In a vacuum oven, a temperature sensor must read the shelf itself, since there is no air to carry heat to it. This part joins the sensor's tip to the shelf's underside.

- Sensor: a horizontal stainless sheath, 6.35 mm in diameter, coming from the chamber's back. With the shelf in, its axis lies 5 mm below the shelf.
- The sheath is a spring of 1.9 N/mm. Without the shelf its tip stands 1.5 mm higher.
- Shelf: flat 2 mm aluminium weighing 9.5 N. It slides in from the front, over this part, and must not catch on it or be lifted by it.
- The part must stay on the sheath when the shelf is pulled out, and come off for service.
- Up to 220 °C, in vacuum with water and solvent vapour; no paint or zinc.
- Yearly need: 400.

A round sheath would touch a flat shelf along a line only, and in vacuum little heat would cross. The block gives it a flat top 20 mm wide and about 25 mm long. It is 6061 aluminium, which conducts well and can stay bare in the vacuum, sawn from flat bar and drilled.

It is 10 mm high, so its top meets the shelf when the sheath is 5 mm below. The sheath then presses it up with 1.5 × 1.9 ≈ 2.8 N, well under the shelf's 9.5 N.

The front is sawn to a 30° ramp over the full height. The incoming shelf's edge meets this slope and pushes the block down, where a square end would stop it.

The sheath enters a 6.4 mm bore for 20 mm. An M4 set screw from the side grips it halfway along. The 20 mm width leaves 6.8 mm of metal beside the bore for that thread.

The part in OpenSCAD (millimetres):

```openscad
// Sensor block. Sits on the probe's tip, which springs it up against the shelf; the shelf runs up its ramp

$fn = 96;
eps = 0.01;

// the sensor's block
SHOE_W = 20;
SHOE_L = 42;
SHOE_H = 10;
SHOE_RAMP = 30;
SHOE_BORE = 6.4;
SHOE_GRIP = 20;
SHOE_RAMP_L = SHOE_H / tan(SHOE_RAMP);
POINT = tan(31);  // height of a drill's cone over its radius

nose = SHOE_GRIP - SHOE_L;
z = SHOE_H / 2;

// A drilled hole up along z from the origin, with the drill's cone at its end
module drilled(d, depth) {
    rotate_extrude()
        polygon([[0, -eps], [d / 2, -eps], [d / 2, depth], [0, depth + d / 2 * POINT]]);
}

module shoe() {
    difference() {
        rotate([90, 0, 90])
            linear_extrude(SHOE_W, center = true)
                polygon([[nose, -z], [SHOE_GRIP, -z], [SHOE_GRIP, z], [nose + SHOE_RAMP_L, z]]);

        translate([0, SHOE_GRIP, 0])
            rotate([90, 0, 0])
                drilled(SHOE_BORE, SHOE_GRIP);

        translate([0, SHOE_GRIP / 2, 0])
            rotate([0, 90, 0])
                cylinder(d = 4, h = SHOE_W / 2 + eps);
    }
}

shoe();
```
